The cap covers the top of a drone's rotor drive. Heights are from the arm's deck, positions from the rotor's axis.

A brushed motor, 8.5 mm across, stands 9.45 mm inboard and ends 9.5 mm up. It gets hot, and must not creep up out of its press fit. Its leads arch 2.45 mm above it and go down through the deck 15.1 mm inboard. On the rotor's axis a plastic bearing tube ends 11.9 mm up, 6.9 mm across there, and wants steadying. The propeller's neck, 4.8 mm across, comes down to it from above, and the blades sweep 16.9 mm above the deck.

Two 1.4 mm screws come up through the deck 4.4 mm outboard and 4.4 mm to each side, and reach 3.1 mm above it. Keep two release slots in the deck open: they start 9 mm from the axis, 65° either side of outboard.

There are four on each craft, 400,000 a year in all.

Height comes from the leads: 9.5 + 2.45 = 11.95 mm. A ceiling at 12.05 mm just clears them, and with a 0.95 mm wall the cap is 13 mm high, well under the blades.

It is an ABS moulding of two joined towers. The motor's is 11.8 mm across and sits 1.65 mm further inboard, which makes room for its leads. Three upright slits in it and four curved vents in the other tower's top let heat out. The other tower is 14.8 mm across, with a lower step outboard that stays 8.7 mm from the axis, clear of the release slots.

Inside, a thin peg ends 0.1 mm above the motor and stops it from creeping out. A ring with a 7.1 mm mouth steadies the bearing tube. The 5.4 mm hole leaves 0.3 mm round the propeller's neck. Two bosses with 1.1 mm pilot holes, 4.5 mm deep, take the screws, so the same pair holds drive and cap.

The part in CadQuery (millimetres):

```python
"""Pod cap. x points outboard from the rotor's axis; z = 0 lies 44 mm below the arm's deck."""

from math import cos, degrees, radians, sin, tan
import cadquery as cq

SIDES = (1, -1)
WALL = 1.0
POD_WALL = 0.95
DRAFT = 0.6
PILOT = 1.1
BOSS = 3.2
DECK_Z = 44
TOWER_D, STEP_D, STEP_Z, STEP_ANGLE, CAP_Z = 14.8, 17.4, 51.2, 56, 57
CAP_HOLE, CAP_VENT_R, CAP_VENT_ANGLE = 5.4, (4.7, 5.7), 56
CAP_PADS = [(8, 50, 88, 50.4), (8.45, 60, 80, 48.2)]  # radius, angles and top of the nested pads beside the step
HOOD_X, HOOD_D, WAIST_HALF = -11.1, 11.8, 5.5
SLIT, SLIT_Z = 1.1, 49.6
MODULE = 0.3
PINION_TEETH = 9
GEAR_TEETH = 54
MOTOR_X = -MODULE * (PINION_TEETH + GEAR_TEETH) / 2
MOTOR_LENGTH = 20
MOTOR_Z = 33.5
TUBE_D = 7.2
TUBE_TOP_Z = CAP_Z - WALL - 0.1
CARRIER_SCREW = 4.4


def lean(height, draft=DRAFT):
    return abs(height) * tan(radians(draft))


def peg(x, y, z0, z1, d, draft=DRAFT):
    """A round boss or core pin, d across at z0, that narrows toward z1."""
    way = cq.Vector(0, 0, 1 if z1 > z0 else -1)
    high = abs(z1 - z0)
    return cq.Workplane(obj=cq.Solid.makeCone(d / 2, d / 2 - lean(high, draft), high, cq.Vector(x, y, z0), way))


def rib(x0, x1, y0, y1, z0, z1, draft=DRAFT):
    """A rib, pad or pocket whose sizes hold at z0."""
    return (
        cq.Workplane("XY", origin=((x0 + x1) / 2, (y0 + y1) / 2, z0))
        .rect(x1 - x0, y1 - y0)
        .extrude(z1 - z0, taper=draft)
    )


def polar(r, angle):
    return r * cos(radians(angle)), r * sin(radians(angle))


def arc_slot(r0, r1, start, end, z):
    mid = (start + end) / 2
    return (
        cq.Workplane("XY", origin=(0, 0, z))
        .moveTo(*polar(r1, start))
        .threePointArc(polar(r1, mid), polar(r1, end))
        .lineTo(*polar(r0, end))
        .threePointArc(polar(r0, mid), polar(r0, start))
        .close()
    )


def sector(r0, r1, middle, half, z0, z1, draft=DRAFT):
    """A piece of a ring about the z axis; its sizes hold at z0, and it narrows toward z1."""
    less = lean(z1 - z0, draft)
    ends = [(z0, r0, r1, half), (z1, r0 + less, r1 - less, half - degrees(less / r0))]
    wires = [arc_slot(inner, outer, middle - a, middle + a, z).val() for z, inner, outer, a in ends]
    return cq.Workplane(obj=cq.Solid.makeLoft(wires, True))


def cap_body(inset):
    """The bearing tower with its sloping step, and the motor's hood, joined by a waist."""
    low, top, half, round_off = DECK_Z - bool(inset), CAP_Z - inset, WAIST_HALF - 1.1 * inset, 1.1 - 0.8 * inset
    tower = peg(0, 0, low, top, TOWER_D - 2 * inset, 1).faces(">Z").edges().chamfer(0.8 - 0.5 * inset)
    hood = peg(HOOD_X, 0, low, top, HOOD_D - 2 * inset).faces(">Z").edges().fillet(round_off)
    waist = rib(HOOD_X, 0, -half, half, low, top).faces(">Z").edges("|X").fillet(round_off)
    step = (
        peg(0, 0, low, STEP_Z - inset, STEP_D - 2 * inset, 1)
        .faces(">Z").edges().chamfer(1.3 - 0.5 * inset)
        .intersect(sector(4, STEP_D, 0, STEP_ANGLE - 8 * inset, low, CAP_Z))
    )
    return tower.union(waist).union(hood).union(step)


def hood_slits():
    half = SLIT / 2 + 0.1
    slit = rib(HOOD_D / 2 - 1.7, HOOD_D, -half, half, CAP_Z + 1, SLIT_Z)
    return [slit.rotate((0, 0, 0), (0, 0, 1), a).translate((HOOD_X, 0, 0)) for a in (90, 180, 270)]


def make_pod_cap():
    part = cap_body(0)
    for r, start, end, z in CAP_PADS:
        for s in SIDES:
            part = part.union(arc_slot(5, r, s * start, s * end, DECK_Z).extrude(z - DECK_Z, taper=1))
    part = part.cut(cap_body(POD_WALL))

    # screw bosses
    room = cap_body(WALL / 2)
    for s in SIDES:
        boss = peg(CARRIER_SCREW, s * CARRIER_SCREW, CAP_Z - 0.5, DECK_Z, BOSS + 0.1)
        part = part.union(boss.intersect(room))
    part = part.cut(
        cq.Workplane("XY", origin=(0, 0, DECK_Z))
        .pushPoints([(CARRIER_SCREW, s * CARRIER_SCREW) for s in SIDES])
        .circle(PILOT / 2)
        .extrude(4.5)
    )

    # keeps the motor in its socket
    part = part.union(peg(MOTOR_X + 2, 0, CAP_Z - 0.5, MOTOR_Z + MOTOR_LENGTH + 0.1, 1.8))

    part = part.cut(cq.Workplane("XY", origin=(0, 0, CAP_Z)).circle(CAP_HOLE / 2).extrude(-WALL))
    for a in range(0, 360, 90):
        part = part.cut(arc_slot(*CAP_VENT_R, a - CAP_VENT_ANGLE / 2, a + CAP_VENT_ANGLE / 2, CAP_Z).extrude(-WALL))

    # steadies the bearing tube
    collar = peg(0, 0, CAP_Z - POD_WALL, TUBE_TOP_Z - 1, TUBE_D + 1.8)
    part = part.union(collar.cut(peg(0, 0, TUBE_TOP_Z - 1, CAP_Z, TUBE_D - 0.1, 4)))

    for slit in hood_slits():
        part = part.cut(slit)
    return part


result = make_pod_cap()
```
